This part hangs from two hooks on a balcony handrail, leans on the balusters at its foot, and carries a folding table top and its brace. Heights count from its lowest edge, widths from its middle. The hooks are 20 mm wide, centred 212.5 mm out on the rail side, each held by an M6 screw from the front at 351 mm and another from the rail side at 274 mm. The top turns on M6 bolts at 361 mm, in clevises 24.8 mm wide inside, with a 2 mm spacer each side. The brace turns on M6 bolts at 263 mm; it is 401 mm wide, needs 2 mm spacers, and hangs 208 mm below its pivot when folded. Balusters stand up to 138 mm apart and push back with up to 195 N a side. It lives in the rain, and 20,000 are needed a year.

One tube bent to a U gives both uprights and the bar on the balusters without a weld. I use galvanised 20 × 20 × 1 mm tube, which leaves 0.4 mm of play a side in the clevises. The upright is weakest at the lower hook screw: 195 N × 264 mm / 300 mm³ = 170 MPa at most.

The bends have a 55 mm centre-line radius. That leaves 315 mm of straight bottom bar, enough to meet two balusters at a 138 mm pitch, and room for the folded brace. All holes are drilled in one jig after bending, so the pivots of both uprights line up.

The wall is too thin to tap, so the lower hook screws get 9.2 mm holes for M6 rivet nuts, countersunk to let the hooks lie flat. The upper screws pass right through 6.5 mm holes. A 4 mm hole under the bottom bar drains the tube, and powder covers the zinc outside.

The part in CadQuery (millimetres):

```python
"""Frame."""

import cadquery as cq

TUBE, WALL, TUBE_R = 20, 1, 2
FRAME_R = 55
VENT_D = 4  # drain and vent holes
UPRIGHT_X = 212.5
BRACE_Z, HINGE_Z, FRAME_H = 263, 361, 369
SCREW_Z = 274
HEIGHT_SCREW_Z = 351  # this screw comes through the upright from the front and ends flush with the hook's face on the rail
M6_CLEAR = 6.5
RIVNUT_HOLE = 9.2  # 9.0 once coated
RIVNUT_HEAD_D = 10
TOP_W = 610
SIDES = (-1, 1)


def square_bar(size, radius, path):
    section = cq.Sketch().rect(size, size).vertices().fillet(radius)
    return cq.Workplane("XY", origin=(-UPRIGHT_X, 0, FRAME_H)).placeSketch(section).sweep(path)


path = (
    cq.Workplane("XZ")
    .moveTo(-UPRIGHT_X, FRAME_H)
    .lineTo(-UPRIGHT_X, TUBE / 2 + FRAME_R)
    .tangentArcPoint((FRAME_R, -FRAME_R))
    .lineTo(UPRIGHT_X - FRAME_R, TUBE / 2)
    .tangentArcPoint((FRAME_R, FRAME_R))
    .lineTo(UPRIGHT_X, FRAME_H)
    .wire()
)
frame = square_bar(TUBE, TUBE_R, path).cut(square_bar(TUBE - 2 * WALL, TUBE_R - WALL, path))

cross_holes = (
    cq.Workplane("YZ")
    .pushPoints([(0, BRACE_Z), (0, HINGE_Z)])
    .circle(M6_CLEAR / 2)
    .extrude(TOP_W / 2, both=True)
)
height_screw_holes = (
    cq.Workplane("XZ")
    .pushPoints([(s * UPRIGHT_X, HEIGHT_SCREW_Z) for s in SIDES])
    .circle(M6_CLEAR / 2)
    .extrude(TUBE, both=True)
)
vent = cq.Workplane("XY").circle(VENT_D / 2).extrude(TUBE / 4, both=True)
frame = frame.cut(cross_holes).cut(height_screw_holes).cut(vent)

frame = (
    frame.copyWorkplane(cq.Workplane("XZ", origin=(0, -TUBE / 2, SCREW_Z)))
    .pushPoints([(s * UPRIGHT_X, 0) for s in SIDES])
    .cskHole(RIVNUT_HOLE, RIVNUT_HEAD_D, 90, depth=TUBE / 4)
)

result = frame
```
